Three insulated supply wires, one for each phase, climb side by side up the mounting plate of a 380 V motor control cabinet. In a short circuit they fling each other apart. Design the support that keeps them in place; a separate cap, 12 mm deep, closes over the wires from the front and holds their front halves.

Datum: the plate's face and the middle wire. The wires are 8.7 mm thick and 16 mm apart, with their axes 32 mm in front of the plate. M4 threads lie in the plate 25 mm to each side of the middle wire. One support sits on a steel strap with the same threads.

At the fault's peak of 17 kA the wires push with 3.6 N/mm. A support holds up to 155 mm of wire, so an outer wire pushes outward with 560 N.

A plastic hood stands 33 mm to the left of the middle wire; the plate ends 38 mm to its right. Air inside is a little warmer than the room's 40 °C. Six go into each cabinet, 3,600 a year.

The support must insulate and take a hard sideways blow. GPO-3, a glass-polyester laminate, does both. I rout it from 10 mm sheet, which needs no mould, and drill the screw holes through its edge in a jig.

It is a block 62 mm wide and 32 mm high, so its front edge lies on the wires' axes. Three half-round seats are cut into that edge. With the cap they form 8.6 mm bores, which nip the 8.7 mm wires.

Two 4.5 mm holes run from front to back, 50 mm apart. One pair of M4 x 50 screws thus clamps cap, wires and block to the plate, with 6 mm left for the thread.

The outer wire pushes against the end of the block. There 10.7 x 10 mm, less the screw hole, leaves 91 mm²: even if the cap took no share, 560 / 91 = 6 MPa in shear. The width leaves 2 mm to the hood.

CAD program (CadQuery, mm):

```python
"""Supply cleat. Origin: on the middle wire's axis; y points to the front, and the plate's face is at y = -32."""

import cadquery as cq

SUPPLY_TERMINAL_W = 16
SUPPLY_MOUTH_H = 32
CLEAT_T = 10
CLEAT_BORE = 8.6
CLEAT_SCREW_OUT = 9
CLEAT_END = 15
CLEAR = {2.5: 2.9, 3: 3.4, 4: 4.5, 5: 5.5, 6: 6.6, 8: 9}


def grid(x, y, pitch_x, pitch_y, across=2, up=2):
    """The points of a hole pattern about (x, y)."""
    return [(x + (i - (across - 1) / 2) * pitch_x, y + (j - (up - 1) / 2) * pitch_y) for i in range(across) for j in range(up)]


def pair(x, y, pitch):
    return grid(x, y, pitch, 0, up=1)


def cleat_half(pitch, height):
    """One half of a cleat for three power wires, which run along z; it lies under y = 0."""
    bores = cq.Workplane("XY").rarray(pitch, 1, 3, 1).circle(CLEAT_BORE / 2).extrude(CLEAT_T, both=True)
    return (
        cq.Workplane("XY")
        .center(0, -height / 2)
        .box(2 * (pitch + CLEAT_END), height, CLEAT_T)
        .cut(bores)
    )


pitch = SUPPLY_TERMINAL_W
height = SUPPLY_MOUTH_H

screws = (
    cq.Workplane("XZ")
    .pushPoints(pair(0, 0, 2 * (pitch + CLEAT_SCREW_OUT)))
    .circle(CLEAR[4] / 2)
    .extrude(height + 1, both=True)
)

result = cleat_half(pitch, height).cut(screws)
```
